Hollow pivot for the fork joints of a robot's upper arm, one at the shoulder and one at the elbow: 50 a year.

Datum: the fork cheek's inner face, z pointing into the joint. The cheek is 7 mm thick and has a 40 mm H7 bore on the joint's axis. Four M3 screws come through it on a 48.5 mm circle, at 45° to the arm's length. The pivot carries a 6811 ball bearing (55 x 72 x 9 mm) from z = 0.5 to 9.5; only its inner ring may touch the pivot. The bearing's outer ring slides in its seat, so the inner ring must not creep.

A cable bundle 21 mm across bends through the middle and needs at least 30 mm. When the base turns with its peak 100 Nm, over 70 mm between bearings, the pivot sees up to 1.4 kN sideways. It swings through 240° at the shoulder and 160° at the elbow, indoors.

Creep of the inner ring would wear the journal, so the ring is a press fit on 55.005 mm. That size needs grinding, and C45 steel grinds well and holds threads close to an edge: outside the four M3 threads only 1.75 mm of wall remains.

The piece is a ring 14.5 mm long. A spigot of 39.97 mm enters the cheek by 5 mm and takes the side load: the lead-ins of spigot and bore leave 4 mm in contact, and 1,430 N on 4 x 40 mm is 9 MPa, so the screws only clamp. A collar 59 mm across and 0.5 mm thick holds the inner ring off the cheek and stays clear of the outer ring.

The bore is 36 mm, which gives the cables room to bend, and both its mouths are chamfered by 1 mm so that they do not chafe. It is turned from both ends, tapped right through, ground and blackened.

The model, in FreeCAD:

```python
"""Trunnion. Its origin is the middle of the joint and z points toward the cheek, whose inner face, the brief's datum, lies at z = FORK."""

import FreeCAD as App
import Part
from FreeCAD import Vector
from math import cos, radians, sin

UP = Vector(0, 0, 1)


def ring(pcd, count, start=0.0):
    """Evenly spaced spots on a pitch circle."""
    return [polar(pcd / 2, start + 360 * k / count) for k in range(count)]


def polar(radius, angle):
    return radius * cos(radians(angle)), radius * sin(radians(angle))


def at_z(z, spots):
    return [Vector(a, b, z) for a, b in spots]


LEAD_IN = 0.5
PILOT_PLAY = 0.03
JOURNAL_GRIP = 0.005
RING_FLOAT = 0.5
B6811_BORE, B6811_WIDTH = 55, 9
FORK = 43
TRUNNION_BORE, TRUNNION_PILOT, TRUNNION_COLLAR, TRUNNION_SCREWS = 36, 40, 59, ring(48.5, 4, 45)


def spun(points):
    """The solid that a section (radius, z) sweeps round z."""
    section = Part.makePolygon([Vector(x, 0, z) for x, z in points + points[:1]])
    return Part.Face(section).revolve(Vector(0, 0, 0), UP, 360)


def drilled(shape, points, way, d, deep):
    """Plain holes, or threads that go right through, entered from the side that way points to."""
    return shape.cut([Part.makeCylinder(d / 2, deep, point, -way) for point in points])


def journal(bore, stock=0.0):
    """The radius of a bearing's seat on its shaft, with stock for grinding."""
    return (bore + JOURNAL_GRIP) / 2 + stock


COLLAR_FACE = FORK - RING_FLOAT
FAR_SEAT = COLLAR_FACE - B6811_WIDTH


def make_trunnion(stock=0.0):
    r, pilot, bore, top = journal(B6811_BORE, stock), (TRUNNION_PILOT - PILOT_PLAY) / 2, TRUNNION_BORE / 2, FORK + 5
    trunnion = spun([(bore + 1, FAR_SEAT), (r - LEAD_IN, FAR_SEAT), (r, FAR_SEAT + LEAD_IN), (r, COLLAR_FACE), (TRUNNION_COLLAR / 2, COLLAR_FACE), (TRUNNION_COLLAR / 2, FORK),
                     (pilot, FORK), (pilot, top - LEAD_IN), (pilot - LEAD_IN, top), (bore + 1, top), (bore, top - 1), (bore, FAR_SEAT + 1)])
    return drilled(trunnion, at_z(FORK, TRUNNION_SCREWS), UP, 3, FORK - FAR_SEAT)


result = make_trunnion()
Part.show(result)
```
